Design the piston that drives our rotary table's pinion. Datum: the piston's middle, on its axis.

- Bore: 21 mm aluminium, 103 mm between covers. Travel is 14.3 mm each way.
- Pinion: module 0.8, 20 degrees, 8.8 mm pitch radius, 12 mm wide, its axis crossing 16.5 mm to one side.
- At each end: a split wear ring, 18 mm inside and 3 mm wide, starting at least 24 mm out; then a lip seal for a 15 mm seat, 3 mm long; then a retainer, 8.1 mm bore with a 2.5 mm web, held by an 8 x 0.8 mm snap ring.
- A magnet, 8 x 4 mm, must reach switches on the side away from the pinion.

Air at 1 MPa pushes with 346 N on either end; the air is not oiled. The fitter must be able to hold the teeth upright from the end while the pinion goes in. 6,000 a year.

The teeth carry 346 N on a small pinion, about 600 MPa of contact stress, and the piston's ends stand in air that brings no oil against rust. That points to a stainless steel that hardens: 420, turned from bar, with the rack cut and induction hardened.

The body is 20.7 mm across, so it never fills the 21 mm bore; the wear rings guide it. The pitch line lies 16.5 - 8.8 = 7.7 mm from the axis. At the tooth tips the round bar is still 11.8 mm wide, nearly the pinion's full face. Seventeen gaps cover 43 mm, enough for the travel and the mesh.

Each end steps down from the ring groove to the 15 mm seal seat and an 8 mm stub with the snap ring's groove. The length is 73 mm, which leaves 0.7 mm before a cover.

The magnet sits in a shallow pocket inside a 14 mm well, since steel close round it would short its field. A 1.6 mm slot across each stub takes a blade that holds the rack upright.

The part in build123d (millimetres):

```python
"""Rack piston. Along x, with the rack toward +y."""

import math
from build123d import *

BORE_Y = 16.5
LEAD = 0.3  # lead-in on small shafts and rings
MODULE, TEETH, PRESSURE_ANGLE, BACKLASH = 0.8, 22, 20, 0.04
PITCH_R = MODULE * TEETH / 2
TOOTH_PITCH = math.pi * MODULE
RACK_GAPS, RACK_FLAT = 17, 46
RACK_LINE = BORE_Y - PITCH_R  # pitch line, from the piston's axis
PISTON_D, PISTON_END = 20.7, 36.5
WEAR_AT, WEAR_GROOVE_W, WEAR_GROOVE_D = 24, 3.2, 18
SEAL_AT, SEAL_SEAT_D = 28.5, 15
STUB_AT, STUB_D = 32, 8
SETTING_SLOT_W, SETTING_SLOT = 1.6, 1  # for a blade that holds the rack upright while the pinion goes in
CLIP_AT = 34.5
CLIP_GROOVE_W = 0.9
CLIP_GROOVE_D = 7.6
MAGNET_POCKET_D = 8.1
MAGNET_FLOOR = 5.3
MAGNET_WELL_D, MAGNET_WELL_FLOOR = 14, 6.3  # air round the magnet, so that the steel does not short its field


def turned(profile, axis=Axis.Z):
    """A solid of revolution from (radius, height) corners."""
    with BuildPart() as solid:
        with BuildSketch(Plane.XZ):
            Polygon(*(profile if axis == Axis.Z else [(h, r) for r, h in profile]), align=None)
        revolve(axis=axis)
    return solid.part


r = PISTON_D / 2
half = [
    (r, WEAR_AT), (WEAR_GROOVE_D / 2, WEAR_AT), (WEAR_GROOVE_D / 2, WEAR_AT + WEAR_GROOVE_W), (r, WEAR_AT + WEAR_GROOVE_W),
    (r, SEAL_AT - LEAD), (r - LEAD, SEAL_AT), (SEAL_SEAT_D / 2, SEAL_AT), (SEAL_SEAT_D / 2, STUB_AT - LEAD), (SEAL_SEAT_D / 2 - LEAD, STUB_AT),
    (STUB_D / 2, STUB_AT), (STUB_D / 2, CLIP_AT), (CLIP_GROOVE_D / 2, CLIP_AT), (CLIP_GROOVE_D / 2, CLIP_AT + CLIP_GROOVE_W),
    (STUB_D / 2, CLIP_AT + CLIP_GROOVE_W), (STUB_D / 2, PISTON_END - LEAD), (STUB_D / 2 - LEAD, PISTON_END), (0, PISTON_END)]
flank = math.tan(math.radians(PRESSURE_ANGLE))
gap = TOOTH_PITCH / 4 + BACKLASH / 2
tip, root = RACK_LINE + MODULE, RACK_LINE - 1.25 * MODULE
with BuildPart() as piston:
    add(turned([(a, -b) for a, b in reversed(half)] + half, Axis.X))
    with BuildSketch():
        with Locations((0, tip)):
            Rectangle(RACK_FLAT, r, align=(Align.CENTER, Align.MIN))
        with GridLocations(TOOTH_PITCH, 0, RACK_GAPS, 1):
            Polygon((-gap + 1.25 * MODULE * flank, root), (gap - 1.25 * MODULE * flank, root),
                    (gap + MODULE * flank, tip), (-gap - MODULE * flank, tip), align=None)
    extrude(amount=r, both=True, mode=Mode.SUBTRACT)
    with BuildSketch(Plane.XZ.offset(MAGNET_FLOOR)):
        Circle(MAGNET_POCKET_D / 2)
    extrude(amount=r, mode=Mode.SUBTRACT)
    with BuildSketch(Plane.XZ.offset(MAGNET_WELL_FLOOR)):
        Circle(MAGNET_WELL_D / 2)
    extrude(amount=r, mode=Mode.SUBTRACT)
    with GridLocations(2 * PISTON_END, 0, 2, 1):
        Box(2 * SETTING_SLOT, SETTING_SLOT_W, STUB_D, mode=Mode.SUBTRACT)

result = piston.part
```
